A hand-turned collar works the lower height lock of a lamp mast. All heights are from the mouth of the fixed sleeve that it turns on.

- Sleeve: right-hand thread, 3 mm pitch, 36 mm root and 37.8 mm crest, from 16 to 4 mm below the mouth. Its ridge is 1.9 mm wide at the root and 0.9 mm at the crest.
- The sleeve's foot, 36 to 42 mm below the mouth and 37.8 mm across, has sprung fingers that hold it on its tube. They must not open by more than 0.7 mm.
- The collar presses on a split ring with a flat top, 34 mm across and 3 mm above the mouth. It must be able to follow the ring down another 2 mm.
- A 26.9 mm tube slides through.
- Room: 14 mm above the mouth, 44 mm below it. Half a turn undoes the lock.
- Wet or gloved hands, 1 to 3 N·m; the ring needs about 170 N of push.
- 20,000 a year.

A cheap collar with an inside thread should come off its mould core without unscrewing. I choose unfilled PA6 and a thread only 0.9 mm deep. Stripping it stretches the collar by 0.9 / 18.15, or 5%. Four turns with 0.15 mm of play run on the sleeve, with grease.

The collar is 50 mm high, from the sleeve's foot to 8 mm above its mouth. The skirt leaves about 0.5 mm round the sprung fingers, so they stay shut while it is on.

A flat inner face, 3 mm above the mouth, presses on the ring. Outside that face the hollow is relieved, so the collar can go down 2 mm more before it meets the sleeve.

Outside it is 42 mm across, with eight ribs 0.8 mm proud for grip. The skirt's wall stays near 1.6 mm, and the top closes in a dome round the tube.

The part in FreeCAD (millimetres):

```python
"""Lower collar. Heights are from its rim, which lies 42 mm below the sleeve's mouth when the lock is shut."""

import FreeCAD as App
import Part
from FreeCAD import Vector
from math import radians, tan

DRAFT = 0.6  # on mouldings
SLOPE = tan(radians(DRAFT))
OUTER_D = 32
MIDDLE_D = 26.9
LOWER_LOCK = (OUTER_D, MIDDLE_D, 0.9)
COLLAR_H, COLLAR_DOME, COLLAR_WALL, COLLAR_RIBS = 50, 40, 2, 8
LOCK_PITCH = 3
THREAD_Z = 26
THREAD_TURNS = 4
THREAD_PLAY = 0.15
SLEEVE_H = 42
SLEEVE_WALL = 2
COLLET_TOP = 45
TAKE_UP = 2  # a collar can go so much further down, for a thin tube or a worn collet

Z_AXIS = Vector(0, 0, 1)


def rounded_rectangle(w, h, r, z):
    """A wire centred on the Z axis, at height z."""
    x, y = w / 2 - r, h / 2 - r
    corners = [(x, y), (-x, y), (-x, -y), (x, -y)]
    arcs = [
        Part.makeCircle(r, Vector(cx, cy, z), Z_AXIS, 90 * k, 90 * (k + 1))
        for k, (cx, cy) in enumerate(corners)
    ]
    edges = []
    for arc, following in zip(arcs, arcs[1:] + arcs[:1]):
        edges += [arc, Part.makeLine(arc.Vertexes[-1].Point, following.Vertexes[0].Point)]
    return Part.Wire(edges)


def slab(w, h, r, height, taper, edge):
    """A rounded rectangle that narrows as it rises, with its far edge rounded."""
    less = height * tan(radians(taper))
    foot = rounded_rectangle(w, h, r, 0)
    top = rounded_rectangle(w - 2 * less, h - 2 * less, r - less, height)
    solid = Part.makeLoft([foot, top], True, True)
    end = max(solid.Faces, key=lambda face: face.CenterOfMass.z)
    return solid.makeFillet(edge, end.Edges)


def ridge(root, crest, z, turns, draft=0):
    """Turns of a coarse right-hand thread with flanks of 30 degrees, from z upward."""
    depth, flank = crest - root, tan(radians(30))
    tip = LOCK_PITCH / 4 - THREAD_PLAY / 3 - abs(depth) / 2 * flank
    foot, base = crest - 1.25 * depth, tip + 1.25 * abs(depth) * flank
    helix = Part.Wire(Part.makeHelix(LOCK_PITCH, LOCK_PITCH, root).Edges)
    profile = Part.makePolygon([
        Vector(foot, 0, base),
        Vector(crest, 0, tip),
        Vector(crest + 2 * tip * tan(radians(draft)), 0, -tip),
        Vector(foot, 0, -base),
        Vector(foot, 0, base),
    ])
    turn = helix.makePipeShell([profile], True, True)
    return [turn.translated(Vector(0, 0, z + k * LOCK_PITCH)) for k in range(turns)]


def tangent_arc(before, start, end):
    """An arc from start to end that carries on smoothly from the line before-start."""
    inward = (start - before).cross(Vector(0, 1, 0)).normalize()
    chord = end - start
    radius = chord.Length ** 2 / (2 * chord.dot(inward))  # negative if the centre is on the other side
    centre = start + inward * radius
    middle = centre + ((start + end) * 0.5 - centre).normalize() * abs(radius)
    return Part.Arc(start, middle, end).toShape()


def make_collar(big, small, depth):
    """It presses on the collet's flat top. Its greased thread is shallow, to strip off the core."""
    crest, mouth = big / 2 + SLEEVE_WALL + THREAD_PLAY, small / 2 + 0.4
    root, outside = crest + depth, crest + depth + COLLAR_WALL
    rim = Vector(outside, 0, 0)
    shoulder = Vector(outside - COLLAR_DOME * SLOPE, 0, COLLAR_DOME)
    dome_end = Vector(mouth + 1.5, 0, COLLAR_H)
    inside = Part.makePolygon([
        dome_end,
        Vector(mouth, 0, COLLAR_H),
        Vector(mouth + 0.1, 0, COLLET_TOP),
        Vector(crest - 0.7, 0, COLLET_TOP),
        Vector(crest, 0, SLEEVE_H + TAKE_UP),
        Vector(root - 0.1, 0, COLLAR_DOME + 0.5),
        Vector(root + 0.4, 0, 0),
        rim,
    ])
    profile = Part.Wire(
        [Part.makeLine(rim, shoulder), tangent_arc(rim, shoulder, dome_end)] + inside.Edges
    )
    body = Part.Face(profile).revolve(Vector(0, 0, 0), Z_AXIS, 360)

    rib = slab(2.2, 3.2, 1, COLLAR_DOME - 1, DRAFT, edge=0.4)
    rib = rib.translated(Vector(outside - 0.3, 0, 0))
    ribs = [
        rib.rotated(Vector(0, 0, 0), Z_AXIS, (k + 0.5) * 360 / COLLAR_RIBS)
        for k in range(COLLAR_RIBS)
    ]
    thread = ridge(root, crest, THREAD_Z - LOCK_PITCH / 2 + THREAD_PLAY, THREAD_TURNS, draft=5)
    return body.multiFuse(ribs).multiFuse(thread).removeSplitter()


result = make_collar(*LOWER_LOCK)
Part.show(result)
```
